Dough sticks to a conveyor's belt and has to come off where the belt turns round its drive roller. Design the scraper.

It is held by the drive's sheet cover, which comes off for washing, and must come off with it. Datum is the inside corner between the cover's front wall and its side wall. The side wall is 15 mm deep inside. The roller's axis runs straight back from the front wall, 84 mm from the side wall. The roller reaches from 44 to 168 mm behind the front wall. At its lowest point, the belt's dirty face lies 31.5 mm below the axis and runs toward the side wall.

An M5 bolt comes through a vertical slot in the side wall, 10 mm behind the front wall and centred 37.7 mm below the axis, and allows about 2 mm of setting either way. The belt is soft polyurethane and must not be cut. Expect forces of about 10 N. 150 a year.

A soft belt rules out a metal edge, so the scraper is acetal, which also sheds dough. It is milled from 12 mm plate, and its edge is tapped M5, 16 mm deep, for the bolt. A laser would leave such thick edges tapered, and half a degree on the end that holds the arm level would tilt it by 1 mm over the roller's length.

With the bolt in mid-slot, the upper face lies 6 mm above it, 0.2 mm below the belt. The slot then sets it closer as the edge wears. The straight edge stands right under the roller's axis and spans the roller's 124 mm, rounded corners included.

One bolt alone would let the arm swing. Its root therefore lies in the cover's corner, with its 12 mm thick end flat against the front wall, which stops it turning about the bolt.

The arm reaches 168 mm back from the cover. It is 84 mm wide where the roller starts and tapers to 25 mm at the far end, where the bending is least. Its corners have 3 mm radii.

The model, in CadQuery:

```python
"""Scraper. Its root lies in the cover's corner."""

import cadquery as cq

PITCH = {4: 0.7, 5: 0.8, 6: 1, 8: 1.25, 10: 1.5, 12: 1.75, 14: 2}
SHEET = 2
LINE_Y = -160  # middle of the belt
ROLLER_L = 124
DRIVE = (-148, 414)
COVER_X = (-221, -62)
COVER_Y = -268
COVER_RIM = 17
SCRAPER_T = 12
SCRAPER_SCREW = COVER_RIM - 5


def right(x, y, z):
    return cq.Workplane("YZ", origin=(x, y, z))


def tapped(m, depth, place, run_out=3):
    """Blind threads, with the core hole's run-out in pitches."""
    core = round(m - PITCH[m] + 0.01, 1)
    thread = place.circle(m / 2).extrude(-depth)
    return thread.union(place.circle(core / 2).extrude(-(depth + run_out * PITCH[m]), combine=False))


edge = DRIVE[0] - COVER_X[1] + SHEET
near = LINE_Y - ROLLER_L / 2 - COVER_Y - SHEET
far = LINE_Y + ROLLER_L / 2 - COVER_Y - SHEET

scraper = (
    cq.Workplane("XY")
    .polyline([(0, 0), (0, near), (edge + 25, far), (edge, far), (edge, near), (-40, 0)])
    .close()
    .extrude(SCRAPER_T / 2, both=True)
    .edges("|Z")
    .fillet(3)
    .cut(tapped(5, 16, right(0, SCRAPER_SCREW - SHEET, 0)))
)

result = scraper
```
